A broken-down delivery vehicle of 750 kg laden is winched onto a trailer and lashed there by eyes under its end beams, two at each end. Together the two may see a pull equal to the vehicle's weight, so design one eye for 3.7 kN along the vehicle. It hangs under a steel tube beam 40 mm wide in the direction of the pull, with 34 mm of its underside flat. A shackle up to 22 mm thick must pass through, and nothing may hang more than 65 mm below the beam. The eye is exposed to road dirt and is gripped by hand. Yearly need: 1200.

The plate stands in line with the pull, so it bends edgewise, where it is strong. Its hole is 26 mm, which leaves 2 mm round the shackle on each side, and its middle lies 34 mm below the beam.

The weld edge is 32 mm long, inside the beam's flat 34. Bending there is 3700 × 34 = 126 N·m; with 8 mm plate the section modulus is 8 × 32² / 6 = 1365 mm³, so the stress is 92 MPa. S355 leaves room for jerks.

Below the weld the plate widens to 48 mm, which keeps 11 mm of metal beside and under the hole. It reaches 58 mm down in all. A flat laser-cut blank needs no tool, and tumbling takes the sharp edges off for hands and straps.

The model, in CadQuery:

```python
"""Tow eye. Hangs from its welded edge on y = 0, toward +y."""

import cadquery as cq

TOW_EYE_HOLE = 26
TOW_EYE_DROP = 34
KNUCKLE_T = 8

r = TOW_EYE_HOLE / 2 + 11
half = [(16, 0), (r, TOW_EYE_DROP - 10), (r, TOW_EYE_DROP + r)]

result = (
    cq.Workplane("XY")
    .polyline([*half, *((-x, y) for x, y in half[::-1])])
    .close()
    .extrude(KNUCKLE_T)
    .edges("|Z and (not <Y) and (not >Y)").fillet(20)
    .edges("|Z and >Y").fillet(r - 1)
    .faces(">Z").workplane(origin=(0, TOW_EYE_DROP, 0))
    .hole(TOW_EYE_HOLE)
)
```
